Winding a sea reel means turning this arm by a knob at its end. Datum: crank axis and the sleeve's shoulder, heights outward; mm.

- Sleeve: an 11 shoulder at height 0, cut to 8 along the arm by two flats, then a 7 square, 2.8 long and 9.6 over its corners. An M5 screw with a 15 head clamps the arm.
- That head has ten scallops, 5.2 wide, centred on radius 9.2. An M2.5 screw in the arm sits in one and keeps the head from turning.
- Knob stem at radius 57: 9.5 across, with a 6.5 tenon. It must never come loose.
- Below the arm is a drag star of radius 32.5, its top at -1.1 in use. Fingers turn it, and the arm must stop it when it is backed off.
- Load: 100 N sideways at the knob's middle, 38 above the arm's outer face.
- Sea water, bright finish, 20,000 a year.

The knob's height governs: 100 N acting 39.5 mm above the arm's mid-plane twists it with 3.95 N m. In a 14 × 3 mm strip that is about 108 MPa of shear, which half-hard C260 brass sheet carries, since it yields in shear near 200 MPa, though the knob will visibly give. Soft sheet yields below 100 MPa and would stay twisted. The arm is blanked, pressed to shape and chromed.

It is 3 mm thick, 0.2 more than the square is long, so the screw's head clamps the arm and not the sleeve. The hub, 22 mm across, lies flat over the star and stops it. Between radius 15 and 26 the arm steps 2 mm outward at 10°, which gives fingers 3.1 mm over the star's tips.

The square eye is 7.1 mm with 0.4 corners. The lock screw's tapped hole lies on the arm's centreline, where the arm is still about 16 mm wide. The far end widens to 16.6 round a 6.6 hole, in which the stem is riveted.

The part in FreeCAD (millimetres):

```python
"""Crank arm."""

import FreeCAD as App
import Part
from FreeCAD import Vector
from math import asin, cos, radians, sin, sqrt, tan

arm_square = 7
crank_r, arm_t, arm_hub, arm_waist, arm_end = 57, 3, 22, 14, 16.6
joggle, joggle_at, joggle_angle, joggle_r = 2, 15, 10, 3
lock_r = 9.2
stem_tenon = 6.5


def rod(d, z0, z1, x=0, y=0):
    """A cylinder from z0 to z1, at the place given or on the axis."""
    return Part.makeCylinder(d / 2, z1 - z0, Vector(x, y, z0))


def arm_outline():
    """The hub and the end, each blended into the waist."""
    blend = 25
    hub, end, waist = arm_hub / 2, arm_end / 2, arm_waist / 2
    hub_run = sqrt((hub + blend) ** 2 - (waist + blend) ** 2)
    end_run = sqrt((end + blend) ** 2 - (waist + blend) ** 2)
    hub_x = hub_run * hub / (hub + blend)
    hub_y = (waist + blend) * hub / (hub + blend)
    end_x = crank_r - end_run * end / (end + blend)
    end_y = (waist + blend) * end / (end + blend)
    # half the angle that each blend turns through
    hub_half = asin(hub_run / (hub + blend)) / 2
    end_half = asin(end_run / (end + blend)) / 2
    hub_mid_x = hub_run - blend * sin(hub_half)
    hub_mid_y = waist + blend * (1 - cos(hub_half))
    end_mid_x = crank_r - end_run + blend * sin(end_half)
    end_mid_y = waist + blend * (1 - cos(end_half))

    outline = [
        Part.LineSegment(Vector(hub_run, waist, 0), Vector(crank_r - end_run, waist, 0)),
        Part.Arc(Vector(crank_r - end_run, waist, 0), Vector(end_mid_x, end_mid_y, 0), Vector(end_x, end_y, 0)),
        Part.Arc(Vector(end_x, end_y, 0), Vector(crank_r + end, 0, 0), Vector(end_x, -end_y, 0)),
        Part.Arc(Vector(end_x, -end_y, 0), Vector(end_mid_x, -end_mid_y, 0), Vector(crank_r - end_run, -waist, 0)),
        Part.LineSegment(Vector(crank_r - end_run, -waist, 0), Vector(hub_run, -waist, 0)),
        Part.Arc(Vector(hub_run, -waist, 0), Vector(hub_mid_x, -hub_mid_y, 0), Vector(hub_x, -hub_y, 0)),
        Part.Arc(Vector(hub_x, -hub_y, 0), Vector(-hub, 0, 0), Vector(hub_x, hub_y, 0)),
        Part.Arc(Vector(hub_x, hub_y, 0), Vector(hub_mid_x, hub_mid_y, 0), Vector(hub_run, waist, 0)),
    ]
    return Part.Face(Part.Wire([c.toShape() for c in outline]))


joggle_run = joggle / tan(radians(joggle_angle))


def arm_side():
    """The arm from the side: it steps outward, to clear the star."""
    under = [(-arm_hub, 0), (joggle_at, 0, joggle_r + arm_t), (joggle_at + joggle_run, joggle, joggle_r), (crank_r + arm_end, joggle)]
    over = [(x - arm_t * tan(radians(joggle_angle / 2)), z + arm_t, *[2 * joggle_r + arm_t - v for v in r]) for x, z, *r in under[::-1]]
    points = under + over
    corners = [Vector(p[0], arm_hub, p[1]) for p in points]
    side = Part.Face(Part.makePolygon(corners + corners[:1])).extrude(Vector(0, -2 * arm_hub, 0))
    # a third number rounds that corner
    for x, z, radius in (p for p in points if len(p) == 3):
        corner = Vector(x, 0, z)
        edge = min(side.Edges, key=lambda e: e.CenterOfMass.distanceToPoint(corner))
        side = side.makeFillet(radius, [edge])
    return side


def arm_eye():
    width = arm_square + 0.1
    eye = Part.makeBox(width, width, arm_t, Vector(-width / 2, -width / 2, 0))
    return eye.makeFillet(0.4, [e for e in eye.Edges if e.BoundBox.ZLength > 0.1])


arm = arm_side().common(arm_outline().extrude(Vector(0, 0, 2 * arm_t)))
# the rims run along the arm; the edges across it and the upright ones stay
arm = arm.makeFillet(0.45, [e for e in arm.Edges if e.BoundBox.XLength > 0.01])
arm = arm.cut(arm_eye())
arm = arm.cut(rod(2.5, 0, arm_t, lock_r))
arm = arm.cut(rod(stem_tenon + 0.1, 0, 2 * arm_t, crank_r))

result = arm
Part.show(result)
```
